Trowels and hand forks hang on the outside of a potting bench. This part carries their three hooks and spreads the load into the bench's side.

- It lies on a flat softwood rail 33 mm high, 20 mm thick and 391 mm long, directly under the worktop.
- The hooks are 4 mm mild steel wire, 75 mm apart. Each shank lies against the part over a height of 22 mm, starting 10 mm below the rail's top.
- Each hook carries 20 N, acting 17 mm in front of the part's face.
- It must come off with a screwdriver while the hooks stay on it.
- Rain and knocks from wet tools.
- 3,000 a year.

Welding suits steel hooks on a steel plate, so this is S235 strip, 1.9 mm thick. At 190 x 32 mm it covers all but 1 mm of the rail's height and reaches 20 mm past the centres of the outer hooks. The corners have a 3 mm radius.

Two screws hold it, midway between hooks at 37.5 mm from the centre, where a driver passes freely. The holes are 4.6 mm, countersunk to 7 mm. That takes 1.2 mm of the thickness, so the heads sit flush and a rim remains.

Three loaded hooks act 17 + 1.9 = 18.9 mm in front of the rail and tip the plate with 60 N x 18.9 mm = 1,134 Nmm. About its lower edge, 16 mm below the screws, that pulls each screw with 35 N, which 13 mm of thread in softwood holds.

The plate is blanked, its holes are countersunk and its edges tumbled. Black powder coating follows the welding, so the welds are covered too.

The part in CadQuery (millimetres):

```python
"""Hook plate; z = 0 lies on the rail, and y = 0 is 16 mm below the rail's top."""

import cadquery as cq

BOTH = (-1, 1)  # left and right, front and rear, or bottom and top
SCREW = 3.5
SHEET = 1.9
RACK_L = 190
RACK_H = 32
RACK_R = 3
RACK_HOLE = 4.6
HOOK_PITCH = 75


result = (
    cq.Workplane("XY")
    .box(RACK_L, RACK_H, SHEET, centered=(True, True, False))
    .edges("|Z")
    .fillet(RACK_R)
    .faces(">Z")
    .workplane(origin=(0, 0, SHEET))
    .pushPoints([(s * HOOK_PITCH / 2, 0) for s in BOTH])
    .cskHole(RACK_HOLE, 2 * SCREW, 90)
)
```
